This part sweeps the air that draws 1000 µL into a pipette's tip, in a stroke of 15 mm with 2.5 mm more to empty it; the air cushion swallows an estimated 9 to 18 µL, and a later adjustment takes up small errors. Measured down from where a spindle pushes on its top, with the pipette at rest, the spindle's socket is 6.3 mm wide and 6.5 mm deep with a 5.3 mm hole in its floor, a bush round the piston is at least 9.4 mm wide from 27.2 to 31.2 mm, a lip seal touches it at 32.2 mm, and a return spring (4.2 mm inside, 103 mm long when free) pushes up at 35.5 mm with 5 to 7 N from a seat at 97.5 mm. The spring's lower part is guided by a bore up to 62.5 mm, while its upper part has no guide, and the cylinder is at least 9.6 mm wide down to 57 mm. Sample vapour reaches it, it is taken out for washing, and 100,000 a year are needed.

The diameter follows from volume and stroke: 9.25 mm has 67.2 mm², and over 15 mm that sweeps 1008 µL, close to what tip and air cushion need. It also clears the 9.6 mm cylinder, and the 9.4 mm bush by 0.15 mm.

The seal runs along 17.5 mm of the piston. The working land is 25 mm long, less a 1.2 mm lead-in at each end, so the seal never reaches an edge. PVDF resists vapour and slides well.

A moulded surface has draft, which would change the seal's grip along the stroke. So the piston is moulded with stock on the land and then turned to h7; those 0.015 mm are worth 3.3 µL at most. The lathe holds it by the tail's neck and by a centre in the top.

The 36 mm tail, 3.8 mm at its neck, keeps the long spring from buckling down to where the bore takes over. The 6 mm spigot sits loose in the spindle, since the spring holds it there. A deep core from the top thins the walls.

CAD program (FreeCAD, mm):

```python
"""Piston. Z runs up from the land's lower end, where the return spring pushes; the top, where the spindle pushes, is at z = 35.5."""

import FreeCAD as App
import Part
from FreeCAD import Vector
from math import radians, sin, tan

DRAFT = 0.55
PISTON_D = 9.25
LAND = 25
TAIL = 36
SPIGOT = 10.5
SPIGOT_D = 6
LEAD_IN = (1, 1.2)


def taper(length):
    """What draft adds to a diameter over this length."""
    return 2 * length * tan(radians(DRAFT))


def turned(*outline):
    """Revolves an outline about the axis; a corner is (diameter, z) or (diameter, z, radius)."""
    points = [Vector(d / 2, 0, z) for d, z, *_ in outline]
    edges = []
    end = points[-1]
    for i, corner in enumerate(points):
        if len(outline[i]) == 3:
            radius = outline[i][2]
            back = (points[i - 1] - corner).normalize()
            ahead = (points[i + 1] - corner).normalize()
            half = back.getAngle(ahead) / 2
            first = corner + back * (radius / tan(half))
            last = corner + ahead * (radius / tan(half))
            middle = corner + (back + ahead).normalize() * (radius / sin(half) - radius)
            edges.append(Part.LineSegment(end, first).toShape())
            edges.append(Part.Arc(first, middle, last).toShape())
            end = last
        else:
            edges.append(Part.LineSegment(end, corner).toShape())
            end = corner
    face = Part.Face(Part.Wire(edges))
    return face.revolve(Vector(0, 0, 0), Vector(0, 0, 1), 360)


stock = 0

top, low, high, end_d = LAND + SPIGOT, PISTON_D + stock, PISTON_D + stock + taper(LAND), PISTON_D - LEAD_IN[0]
shoulder = [(high, LAND)] if stock else [(PISTON_D, LAND - LEAD_IN[1]), (end_d, LAND)]
piston = turned(
    (0, -TAIL), (2.2, -TAIL), (3.8 - taper(TAIL - 4), 1 - TAIL), (3.8, -3), (3.8, 0, 0.2), (end_d, 0), (low, LEAD_IN[1] * (low - end_d) / LEAD_IN[0]), *shoulder,
    (SPIGOT_D + taper(SPIGOT), LAND, 0.4), (SPIGOT_D, top), (4.76, top), (4.3, top - 0.4), (4.3 - taper(top - 3), 3), (0, 2.4))

result = piston
Part.show(result)
```
